We need a foot that carries the radio antenna on a small tracked robot. Datum is the flat top of a rail clamp, with the antenna's axis upright on it. Two M4 screws come up through the clamp, 11 mm either side of the axis, and stand 5.6 mm proud. A thumb screw stands 26 mm from the axis, in line with them; its 16 mm head, 10 to 15 mm up, must stay free to turn.

The antenna screws onto a TNC bulkhead jack: 11 mm thread, 13.6 mm body reaching 11 mm below its panel, 14 mm nut, panel about 3 mm thick. The jack comes crimped on its 3 mm lead, which leaves level, 14 mm above the clamp and 36 degrees round from the thumb screw's side, counterclockwise seen from above, through a sleeve grommet for a 5.5 mm hole. The antenna weighs 62 g, stands 234 mm tall and bends on its own spring when the arm brushes it. Rain and mud. 400 a year.

The foot has to be wide where it is screwed down and need only seat a nut at the top, so I make it a cone. It is 33 mm across at the base, and 10 mm up it has narrowed enough to leave 3.5 mm to the thumb screw's head. At the top it is 20 mm, enough for the 14 mm nut's corners. Everything but the lead hole, its slot and the screws is round, so it is turned from 6061 bar.

A 14 mm bore from below swallows the jack's body and stops 3 mm short of the top. That web is the jack's panel, with an 11.2 mm hole. At 24 mm tall, the foot leaves the jack's body 10 mm clear of the clamp. The two M4 threads go 7 mm deep into the ring round the bore, with 2 mm of metal left on the inside. The 5.5 mm lead hole breaks into the bore at 14 mm, above the ends of the screw holes.

The jack can't go up a closed bore: its lead leaves the body 7 mm below the panel, and on the way up there is only 0.2 mm round the body for a 3 mm lead. So a slot 3.4 mm wide is milled through the wall from the base up to the lead hole, and jack and lead go up together, with the grommet waiting on the lead outside. The slot leaves 2.8 mm of metal to the nearer screw's thread. Once the grommet is pushed into its hole, sealant closes the slot below it.

The part in CadQuery (millimetres):

```python
"""Antenna foot."""

import cadquery as cq

PITCH = 0.7  # M4
LEAD_IN = 0.4

ANTENNA_SCREWS = [(0, -11), (0, 11)]
# A turned profile with a lead-in chamfer on each square outside corner
ANTENNA_FOOT = [
    (7, LEAD_IN),
    (7 + LEAD_IN, 0),
    (16.5 - LEAD_IN, 0),
    (16.5, LEAD_IN),
    (16.5, 4),
    (10, 24),
    (5.6 + LEAD_IN, 24),
    (5.6, 24 - LEAD_IN),
    (5.6, 21 + LEAD_IN),
    (5.6 + LEAD_IN, 21),
    (7, 21),
]
COAX_ANGLE, COAX_Z, COAX_SLOT = -54, 14, 3.4


# hollow for a TNC bulkhead jack
foot = cq.Workplane("XZ").polyline(ANTENNA_FOOT).close().revolve(360, (0, 0, 0), (0, 1, 0))

# tapped holes, with the tap drill running on past the thread
threads = cq.Workplane("XY").pushPoints(ANTENNA_SCREWS).circle(4 / 2).extrude(7)
drills = cq.Workplane("XY").pushPoints(ANTENNA_SCREWS).circle((4 - PITCH) / 2).extrude(7 + 2 * PITCH)

coax_entry = cq.Workplane("YZ", origin=(5, 0, COAX_Z)).circle(5.5 / 2).extrude(10)
# the jack goes up with its lead in this slot, which sealant then closes
coax_slot = cq.Workplane("XY", origin=(12, 0, 0)).box(12, COAX_SLOT, COAX_Z, centered=(True, True, False))

result = (
    foot.cut(threads)
    .cut(drills)
    .cut(coax_entry.rotate((0, 0, 0), (0, 0, 1), COAX_ANGLE))
    .cut(coax_slot.rotate((0, 0, 0), (0, 0, 1), COAX_ANGLE))
)
```
